The cable connector of a small drive needs a panel at the front edge of its head plate. Ten a year.

Datum is the head plate's underside, at the connector's centre line. The plate is 8 mm thick, with two M3 threads in its edge at 13 mm either side, 4 mm up. The connector is a shell-14 receptacle. Its flange is 29 mm square with four 3.2 mm holes on a 23 mm square, and its barrel, 20.9 mm across, reaches 10 mm behind the flange. Barrel and wires must pass above the head plate.

The plug is pushed on and pulled off by hand, with perhaps 50 N. The panel should be no higher than 50 mm. Seen from the front, a side plate stands on the head plate from 19 mm right of the centre line, its face flush with the head plate's front edge. Nothing else comes near the panel, and the air is dry.

A flat blank is enough, so it is cut by laser from 4 mm 5052-H32 sheet, 35 mm wide and 43 mm high, then drilled and tapped in a jig.

The connector's centre sits 26 mm up. Its barrel then clears the head plate by 26 - 10.5 - 8 = 7.5 mm, which leaves room for the wires. The flange's lower edge, at 11.5 mm, stays above the heads of the two fixing screws.

The barrel's hole is 22 mm, about 0.5 mm free all round. The four M3 holes round it are tapped in the sheet, so no nuts have to be held behind. At the foot are two 3.4 mm holes.

A 50 N pull bends the sheet most at the two fixing holes: 50 x 22 = 1,100 N mm on a section of 28.2 x 4² / 6 = 75 mm³, about 15 MPa.

The part in CadQuery (millimetres):

```python
"""Socket plate."""

import cadquery as cq

CLEAR = {3: 3.4, 4: 4.5, 5: 5.5, 6: 6.6}  # ISO 273 clearance holes
HEAD_W, HEAD_T = 433, 8
MOUNT_R = 2
JACK_W = 459
JACK_HOLES = 23
PANEL_WIDE, PANEL_H, PANEL_T, PANEL_HOLE, PANEL_SCREW_XS = 35, 43, 4, 22, (-13, 13)


def square_of(side):
    return [(x, y) for x in (-side / 2, side / 2) for y in (-side / 2, side / 2)]


def shifted(points, dx, dy):
    return [(x + dx, y + dy) for x, y in points]


PANEL_TAPS = shifted(square_of(JACK_HOLES), 0, JACK_W - HEAD_W)
PANEL_FEET = [(x, HEAD_T / 2) for x in PANEL_SCREW_XS]


panel = (
    cq.Workplane("XY")
    .box(PANEL_WIDE, PANEL_H, PANEL_T, centered=(True, False, False))
    .edges("|Z")
    .fillet(MOUNT_R)
    .faces(">Z")
    .workplane(origin=(0, 0, PANEL_T))
    .pushPoints([(0, JACK_W - HEAD_W)])
    .hole(PANEL_HOLE)
    .pushPoints(PANEL_TAPS)
    .hole(3)
    .pushPoints(PANEL_FEET)
    .hole(CLEAR[3])
)

result = panel
```
